We need a side wall for the cold chamber of a laboratory refrigerator, 1,544 mm high, with its inner face 266.5 mm from the centreline. Measured back from the cabinet's front plane, its front edge enters a plastic strip's slot, 0.9 mm wide and 5 mm deep with its bottom at 3 mm; the chamber's flat back sheet, 0.6 mm thick, has its front face at 712 mm and ends 1 mm short of this wall, while floor and ceiling bring their own 12 mm rims to lie against the inner face. Four slotted shelf uprights are welded to that face and hang up to 1,220 N on it, rigid foam is poured and bonds behind it, the surface is wiped with 70% ethanol and rinsed, and 4,000 are needed a year.

The wall has to be washable, tight against liquid foam, and weldable to the back sheet, floor, ceiling and four uprights. I make it of 0.6 mm stainless steel 304, laser cut and folded once. That gauge is enough because the bonded foam backs the whole sheet and shares the shelves' load; it also enters the 0.9 mm slot with 0.3 mm to spare.

The flat back sheet brings no rim, so this part supplies the lap. A 20 mm flange along the rear edge turns inward behind the back sheet and overlaps it by 18.4 mm, enough for a seam weld. The back sheet's 1 mm gap leaves room for the 1 mm inside bend.

Top and bottom edges stay plain, since floor and ceiling bring rims there. The front edge is plain too, so that the strip pushes straight on. There are no holes: the uprights are welded, and nothing lets foam through. With one fold, the same piece turned end for end serves both sides.

CAD program (build123d, mm):

```python
"""Liner side. The origin lies on the wall's inner face, 266.5 mm from the centreline, in the cabinet's front plane and at the wall's mid-height; x runs outward, y back, z up."""

from collections import namedtuple
from build123d import *

SHEET, BEND, LAP = 0.6, 1, 20  # skin gauge, inside radius and laps
OPEN_H = 1544
ROOM = 712
LINER_FRONT = 3
Flange = namedtuple("Flange", "height foot span radius", defaults=(0, None, None))


def block(x0, x1, y0, y1, z0, z1, mode=Mode.ADD):
    with Locations((x0, y0, z0)):
        Box(x1 - x0, y1 - y0, z1 - z0, align=Align.MIN, mode=mode)


def section(middle, t, r):
    """Cross-section of a folded sheet along its middle line."""
    with BuildSketch() as s:
        with BuildLine():
            FilletPolyline(*middle, radius=r + t / 2)
        trace(line_width=t)
    return s.sketch


def folded(plane, size, t, r=BEND, **flanges):
    """A sheet on a plane, within its outside size (x0, x1, y0, y1), with flanges to the west, east, south or north."""
    ways = {"west": (-1, 0), "east": (1, 0), "south": (0, -1), "north": (0, 1)}
    back = {side: (f.radius or r) + t for side, f in flanges.items()}
    flat = [edge - sum(ways[side]) * back.get(side, 0) for edge, side in zip(size, ways)]
    with BuildPart() as p:
        block(*flat, 0, t)
        for edge, (side, (i, j)) in zip(size, ways.items()):
            if f := flanges.get(side):
                a, b = f.span or (flat[2:] if i else flat[:2])
                tip = f.height if f.height > 0 else f.height + t
                knee = tip - t / 2 if f.height > 0 else tip + t / 2
                leg = [(-t / 2, knee), (f.foot, knee)] if f.foot else [(-t / 2, tip)]
                with BuildSketch(Plane((edge, (a + b) / 2) if i else ((a + b) / 2, edge), (i, j, 0), (j, -i, 0))):
                    add(section([(-back[side] - 1, t / 2), (-t / 2, t / 2), *leg], t, f.radius or r))
                extrude(amount=(b - a) / 2, both=True)
    return plane.location * p.part


with BuildPart() as p:
    add(folded(Plane.YZ, (LINER_FRONT, ROOM + 2 * SHEET, -OPEN_H / 2, OPEN_H / 2), SHEET, east=Flange(-LAP)))

result = p.part
```
